Two of these form a vacuum gauge's round housing, at most 75 mm across, so 20,000 are needed a year. From the housing's back face, they surround a 12.7 mm tube and sit on a 59 mm steel collar centred at 7 mm, with an M3 thread facing the middle of each half and a rim groove 1.67 mm wide, 2.3 mm deep, with 10° flanks; a 59 x 1.21 mm face plate rests at 77.1 mm, and an end ring of 61.5 mm bore goes on from 70.2 mm, its lugs reaching in to 60.4 mm at 72.8 mm and its 2 mm keys at the seam. They must stop a 54 x 1.6 mm board at 69.2 mm when a tool presses on it, screen it electrically, clear a 54 mm sensor shield, take a 15 x 58 mm label, and pass a 150 N shove at 81 mm to the collar, at 0 to 50 °C.

One mould serves both halves: a 1.2 mm tongue on one edge of the seam enters a rebate on the other edge when a second half is turned round. PC-ABS is moulded with 2.2 mm walls, and with 3° of draft beside the seam. Nickel-filled paint inside, which is not drawn, screens the board and touches collar and plate.

The shove puts 150 N x 74 mm = 11 N m on the collar. A wedge rib takes it, drawn into the groove by one countersunk M3 screw; its flanks are 0.02 mm oversize each side, so it seats without play. Spread round the rim, the load peaks at 11,100 / (π x 28.5²) = 4.3 N/mm, or about 12 MPa at the rib's root. This needs a test.

Two short ribs form a fork round the board's edge with about 0.3 mm of play on each side, so they stop the board without straining it. The neck has a 0.45 mm groove for the end ring's lugs. The label lies in a 0.5 mm recess, below the surface.

The part in CadQuery (millimetres):

```python
"""Shell half. Both halves come from one mould: the tongue on +x laps into the other half's rebate."""

from math import cos, radians, sin, tan
import cadquery as cq

UP = (True, True, False)


def polar(radius, angle):
    return radius * cos(radians(angle)), radius * sin(radians(angle))


SHELL_R, SHELL_L, WALL = 32.5, 70, 2.2
DRAFT, SEAM_DRAFT, BACK_EDGE = 1, 3, 1
HUB_R, HUB_H, HUB_BORE_R = 9.5, 2, 6.6
NECK_R, NECK_BORE_R, NECK_END_Z = 30.6, 28.4, 78.2  # under the end ring
SNAP_Z = 72.8
SNAP_DEPTH = 0.45
SNAP_CATCH = 0.4
SNAP_RAMP = 45
GROOVES, GROOVE_Z, GROOVE_PITCH, GROOVE_W, GROOVE_DEPTH = 9, 36, 3.6, 1.2, 0.4
GROOVE_END = 4  # degrees short of the seam
PANEL_Z, PANEL_L, PANEL_W, PANEL_DEPTH = 45.2, 17.6, 53, 0.5
SCREW_Z, BOSS_D, BOSS_BORE, BOSS_H = 7, 10, 7.6, 1
SEAT_D = 9
M3_CLEAR = 3.4
REVEAL = 0.3  # each half's share of the line along the seam
LAP_W, LAP_H, LAP_PLAY = 0.9, 1.2, 0.2
KEY_W = 2
KEY_Z = 71
RIB_R, RIB_TIP, RIB_FLANK, RIB_GRIP = 27.6, 1, 10, 0.02  # wedges in the collar's groove
FORK_R, FORK_T, FORK_ARC, FORK_PLAY = 25.8, 1.2, 16, 0.25  # round the output board's edge
AXIS_H = SHELL_R + BOSS_H
PLATE_Z = 77.1
PLATE_D = 59
REBATE_R = PLATE_D / 2 + 0.1
PLUG_STAND = 6.3
BOARD_T = 1.6
OUTPUT_Z = PLATE_Z - PLUG_STAND - BOARD_T
COLLAR_D = 59
RAMP = 1 / tan(radians(SNAP_RAMP))
NECK = [
    (NECK_R, SHELL_L + 0.2), (NECK_R, SNAP_Z - 2.2), (NECK_R - SNAP_DEPTH, SNAP_Z - 0.9), (NECK_R - SNAP_DEPTH, SNAP_Z - (SNAP_DEPTH - SNAP_CATCH) * RAMP),
    (NECK_R, SNAP_Z + SNAP_CATCH * RAMP), (NECK_R, NECK_END_Z - 1.2), (NECK_R - 0.3, NECK_END_Z - 0.1), (REBATE_R, NECK_END_Z)]
NECK_INSIDE = [
    (SHELL_R - WALL, SHELL_L - 2.4), (NECK_BORE_R, SHELL_L - 0.4), (NECK_BORE_R, PLATE_Z - 0.1), (PLATE_D / 2, PLATE_Z), (REBATE_R, PLATE_Z + 0.02)]


def revolved(section, arc=360):
    """A section turned about z."""
    return cq.Workplane("XZ").polyline(section).close().revolve(arc, (0, 0, 0), (0, 1, 0))


def rib_half_width(radius):
    return RIB_TIP / 2 + (radius - RIB_R) * tan(radians(RIB_FLANK))


def wedge(inner, outer, grow=0):
    """Section of the shell's rib and of the collar's groove, about z = 0."""
    return [(r, side * (rib_half_width(r) + grow)) for r, side in ((inner, -1), (outer, -1), (outer, 1), (inner, 1))]


def on_screw_axis(section):
    """A section of (radius, height above the gauge's axis) turned about the screw's axis."""
    return cq.Workplane("XY", origin=(0, 0, SCREW_Z)).polyline(section).close().revolve(360, (0, 0, 0), (0, 1, 0))


def above_back(offset=0):
    """The space above the drafted back."""
    return (
        cq.Workplane("XY")
        .box(3 * SHELL_R, 3 * SHELL_R, 3 * SHELL_L, centered=UP)
        .translate((0, 0, offset))
        .rotate((0, 0, 0), (1, 0, 0), DRAFT)
    )


def shell_room():
    """The room in a shell half, open at both ends."""
    return (
        revolved([(0, 0), (SHELL_R - WALL, 0), *NECK_INSIDE, (REBATE_R, 2 * SHELL_L), (0, 2 * SHELL_L)], 180)
        .intersect(above_back(WALL))
        .edges("%ELLIPSE")
        .fillet(WALL / 3)
        .union(cq.Workplane("XY").circle(HUB_BORE_R).extrude(SHELL_L / 2, both=True))
    )


def screw_hole():
    """Drafted clearance hole with the seat of an ISO 10642 M3 head; heights count from the gauge's axis."""
    seat = SHELL_R - 3.36  # apex of the countersink
    return on_screw_axis([(0, RIB_R - 1), (M3_CLEAR / 2 + 0.1, RIB_R - 1), (M3_CLEAR / 2, seat + M3_CLEAR / 2),
                          (BOSS_BORE / 2, seat + BOSS_BORE / 2), (BOSS_BORE / 2 + 0.05, AXIS_H + 1), (0, AXIS_H + 1)])


inner_r = SHELL_R - WALL
half = (
    revolved([(0, -1), (SHELL_R, -1), (SHELL_R, SHELL_L), *NECK, (0, NECK_END_Z)], 180)
    .intersect(above_back())
    .edges("%ELLIPSE")
    .fillet(BACK_EDGE)
    .union(revolved([(0, -HUB_H), (HUB_R - 0.5, -HUB_H + 0.4), (HUB_R, 0.5), (0, 0.5)], 180))
)
for side in (1, -1):  # draft beside the seam
    beside = cq.Plane((side * (SHELL_R - 0.05), 0, 0), (0, 0, 1), (*polar(1, 90 - side * (90 - SEAM_DRAFT)), 0))
    half = half.cut(cq.Workplane(beside).rect(6 * SHELL_L, 3 * SHELL_R).extrude(SHELL_R))
half = half.cut(shell_room())

# Grip grooves and label panel
groove = revolved([
    (SHELL_R - GROOVE_DEPTH, -GROOVE_W / 2 + GROOVE_DEPTH), (SHELL_R + GROOVE_DEPTH, -GROOVE_W / 2 - GROOVE_DEPTH),
    (SHELL_R + GROOVE_DEPTH, GROOVE_W / 2 + GROOVE_DEPTH), (SHELL_R - GROOVE_DEPTH, GROOVE_W / 2 - GROOVE_DEPTH)],
    180 - 2 * GROOVE_END).rotate((0, 0, 0), (0, 0, 1), GROOVE_END)
for k in range(GROOVES):
    half = half.cut(groove.translate((0, 0, GROOVE_Z + k * GROOVE_PITCH)))
floor = SHELL_R - PANEL_DEPTH
panel = revolved(
    [(floor, PANEL_Z), (SHELL_R + 1, PANEL_Z - 0.5), (SHELL_R + 1, PANEL_Z + PANEL_L + 0.5), (floor, PANEL_Z + PANEL_L)], 180
).intersect(cq.Workplane("XY").box(PANEL_W, 3 * SHELL_R, SHELL_L, centered=UP))
half = half.cut(panel)

# Screw boss, its seat on the collar, and the rib that it draws into the collar's groove
widening = tan(radians(3))
boss_l = BOSS_H + 1
boss = on_screw_axis([
    (0, AXIS_H), (BOSS_D / 2, AXIS_H), (BOSS_D / 2 + boss_l * widening, AXIS_H - boss_l), (0, AXIS_H - boss_l)])
seat_foot, seat_root = COLLAR_D / 2 - 1, inner_r + 0.5
collar_seat = on_screw_axis([
    (0, seat_foot), (SEAT_D / 2, seat_foot), (SEAT_D / 2 + (seat_root - seat_foot) * widening, seat_root), (0, seat_root)
]).cut(cq.Workplane("XY").circle(COLLAR_D / 2).extrude(2 * SCREW_Z))
rib = revolved(wedge(RIB_R, inner_r + 0.5, RIB_GRIP), 180).translate((0, 0, SCREW_Z))
half = half.union(boss).union(collar_seat).union(rib).cut(screw_hole())

# The fork stops the output board when a trimming tool presses on it
for z, root in ((OUTPUT_Z - FORK_PLAY - FORK_T, inner_r + 0.5), (OUTPUT_Z + BOARD_T + FORK_PLAY, NECK_BORE_R + 0.5)):
    half = half.union(
        revolved([(FORK_R, 0.1), (root, 0), (root, FORK_T), (FORK_R, FORK_T - 0.1)], FORK_ARC)
        .rotate((0, 0, 0), (0, 0, 1), 90 - FORK_ARC / 2)
        .translate((0, 0, z))
    )

# Seam: a line outside, a lap inside, and notches for the end ring's keys
half = half.cut(
    cq.Workplane("XY").pushPoints([(-SHELL_R, 0), (SHELL_R, 0)]).box(1, 2 * REVEAL, NECK_END_Z, centered=UP))
lap_z, lap_l = SHELL_L / 2, SHELL_L - 10
half = (
    half
    .union(cq.Workplane("XY", origin=(inner_r + LAP_W / 2, 0, lap_z)).box(LAP_W, 2 * LAP_H, lap_l))
    .cut(cq.Workplane("XY", origin=(-inner_r, 0, lap_z))
         .box(2 * (LAP_W + LAP_PLAY), 2 * (LAP_H + LAP_PLAY), lap_l + 4 * LAP_PLAY))
    .cut(cq.Workplane("XY", origin=(0, 0, KEY_Z - 2 * LAP_PLAY))
         .box(3 * SHELL_R, KEY_W + 2 * LAP_PLAY, NECK_END_Z - SHELL_L, centered=UP))
)

result = half
```
